Design the upper half of a welded exhaust duct, 600 a year. It catches hot air from a grille 140 x 55 mm and leads it down and back.

Datum: middle of the mouth's lower edge; x forward, z up. The instrument's rear face is at x = 1.5, with the grille between z = 5.5 and 60.5. The duct is 156 mm wide outside. Its lower half runs level from the mouth to x = -15, slopes to (-106.5, -32), then runs level to x = -137. That half carries the outlet's side walls, notched at x = -122 for location; its own tenons, 8 mm long, stick out at x = -9.5. This half closes the sides elsewhere. The outlet's top is at z = 18.

It hangs from a plate whose underside is at z = 79: M3 holes at y = ±65, z = 80, in a face at x = -4, screwed from the front. Around each hole a boss 10 mm wide carries that face down to z = 75 and runs back to x = -16. At least 6,000 mm² must stay free throughout.

The grille ends at z = 60.5, so the mouth rises to 69.5 mm and still passes under the plate. From x = -18 the roof slopes down to the outlet. The tightest place is at the lower kink: 153 mm wide inside and 47 × cos 19° = 44.4 mm high, about 6,800 mm².

One sheet of 1.5 mm 5052-H32 is laser cut and folded; it is light and welds well. The side walls hang from the sloping part only, and reach forward to close the mouth as well. That needs one straight fold on each side, with reliefs at the kinks. Notches in the walls fit over the lower half's tenons, and a tenon on each side of the outlet drops into that half's walls, so the shells set each other for welding.

Two tabs with necks 10 mm wide turn up at the mouth and lie against the plate's face. Their round 3.4 mm holes locate the whole duct. Reliefs beside the necks keep the bends from tearing.

The part in build123d (millimetres):

```python
"""Duct roof."""

from build123d import *

FOOT_H, BASE_T, RIB_H, POST_L, BOSS_H, TOP_T = 20, 4, 3.5, 86, 4, 6
SEAT_Z = FOOT_H + BASE_T
POST_Z = SEAT_Z + RIB_H
DECK_Z = POST_Z + POST_L + BOSS_H
M3_CLEAR = 3.4
TAB_X = -118
TAB_Y = 65
TAB_SCREW_Z = 1
SHEET_T, BEND_R, CORNER_R, SEAM = 1.5, 1.5, 2, 0.2
HALF_T = SHEET_T / 2
DUCT_X, DUCT_Z, DUCT_W, DUCT_L, MOUTH_H = -114, 38.5, 156, 137, 69.5
FLOOR_KINK, ROOF_KINK, OUTLET_KINK, OUTLET_Z, OUTLET_H = -15, -18, -106.5, -32, 50
INNER_W = DUCT_W - 2 * (SHEET_T + SEAM)
FLOOR_EDGE = [(-DUCT_L, OUTLET_Z), (OUTLET_KINK, OUTLET_Z), (FLOOR_KINK, 0), (0, 0)]
ROOF_EDGE = [(-DUCT_L, OUTLET_Z + OUTLET_H), (OUTLET_KINK, OUTLET_Z + OUTLET_H), (ROOF_KINK, MOUTH_H), (0, MOUTH_H)]
ROOF_LINE = [(x, z - HALF_T) for x, z in ROOF_EDGE]
TAB_MID, TAB_TOP, TAB_HOLE_Z = TAB_X - DUCT_X + HALF_T, DECK_Z + TOP_T - 0.5 - DUCT_Z, DECK_Z + TAB_SCREW_Z - DUCT_Z
TAB_LINE = ROOF_LINE[:-1] + [(TAB_MID, MOUTH_H - HALF_T), (TAB_MID, TAB_TOP)]
TAB_IN, TAB_NECK_W, TAB_W, TAB_HEAD_H = 58.5, 10, 12, 9
TENON_X, TENON_L, TENON_PLAY = -122, 8, 0.2  # tenons set the two shells for welding
MOUTH_TENON_X = -9.5
RELIEF, FOLD_DEPTH = 1.5, SHEET_T + BEND_R + 0.5  # corner reliefs: to each side of a kink, and from the outer faces
CREST_W = DUCT_W - 2 * FOLD_DEPTH
SLOPE = (Vector(ROOF_LINE[2]) - Vector(ROOF_LINE[1])).normalized()
HOOD_FOLD = [Vector(ROOF_LINE[1]) + SLOPE * RELIEF, Vector(ROOF_LINE[2]) - SLOPE * RELIEF]
HIGH = (Align.CENTER, Align.CENTER, Align.MAX)
BACK = (Align.MAX, Align.CENTER)


def folded(line, width, thickness=SHEET_T, radius=BEND_R):
    """A strip of sheet, bent along its middle line in the xz plane."""
    with BuildPart() as strip:
        with BuildSketch(Plane.XZ):
            with BuildLine():
                FilletPolyline(*line, radius=radius + thickness / 2)
            trace(line_width=thickness)
        extrude(amount=width / 2, both=True)
    return strip.part


def turned_edges(start, end, side):
    """One leg of a duct shell, with both edges bent toward side (1 up, -1 down) to carry the cheeks."""
    half, rise, middle, along = DUCT_W / 2 - HALF_T, side * (FOLD_DEPTH - HALF_T), (start + end) / 2, end - start
    channel = folded([(-half, rise), (-half, 0), (half, 0), (half, rise)], along.length)
    return Plane((middle.X, 0, middle.Y), x_dir=(0, 1, 0), z_dir=(-along.Y, 0, along.X)) * channel


def hood_cheek():
    """The side wall that is folded down from the duct's sloping roof, in x and z."""
    crest = Vector(ROOF_LINE[1]) - (0, (FOLD_DEPTH - HALF_T) / SLOPE.X)
    with BuildSketch() as plan:
        Polygon(*FLOOR_EDGE[1:], ROOF_EDGE[-1], crest + SLOPE * (MOUTH_H - crest.Y) / SLOPE.Y, crest, align=None)
        with Locations((MOUTH_TENON_X + (TENON_L + TENON_PLAY) / 2, 0)):  # the notch runs on past the floor's kink
            Rectangle(TENON_L + 2 * RELIEF, 2 * SHEET_T, align=BACK, mode=Mode.SUBTRACT)
    return plan.sketch


strip, neck, fold, cheek = folded(ROOF_LINE, CREST_W), folded(TAB_LINE, TAB_NECK_W), turned_edges(*HOOD_FOLD, -1), hood_cheek()
neck_y = TAB_IN + TAB_NECK_W / 2
with BuildPart() as roof:
    add([strip, fold])
    for side in (-1, 1):
        extrude(Plane.XZ.offset(side * DUCT_W / 2) * cheek, SHEET_T, dir=(0, side, 0))
    for start, end, z in ((-DUCT_L, OUTLET_KINK - RELIEF, OUTLET_Z + OUTLET_H), (ROOF_KINK + RELIEF, 0, MOUTH_H)):
        with Locations(((start + end) / 2, 0, z)):
            Box(end - start, INNER_W, SHEET_T, align=HIGH)
    with Locations((TENON_X, 0, OUTLET_Z + OUTLET_H)):
        Box(TENON_L, DUCT_W, SHEET_T, align=HIGH)
    with Locations((0, -neck_y, 0), (0, neck_y, 0)):
        with Locations((0, 0, MOUTH_H)):  # bend reliefs
            Box(2 * (BEND_R + SHEET_T - TAB_MID), TAB_NECK_W + 2 * SHEET_T, TAB_W, mode=Mode.SUBTRACT)
        add(neck)
    with Locations((TAB_MID, 0, TAB_TOP)):
        Box(SHEET_T, DUCT_W, TAB_HEAD_H / 2, align=HIGH, mode=Mode.SUBTRACT)
    with BuildSketch(Plane.YZ.offset(TAB_MID)):
        with Locations((0, TAB_TOP)), GridLocations(2 * TAB_IN + TAB_W, 0, 2, 1):
            RectangleRounded(TAB_W, TAB_HEAD_H, CORNER_R, align=(Align.CENTER, Align.MAX))
    extrude(amount=HALF_T, both=True)
    with Locations(Plane.YZ), Locations((-TAB_Y, TAB_HOLE_Z), (TAB_Y, TAB_HOLE_Z)):
        Hole(M3_CLEAR / 2)

result = roof.part
```
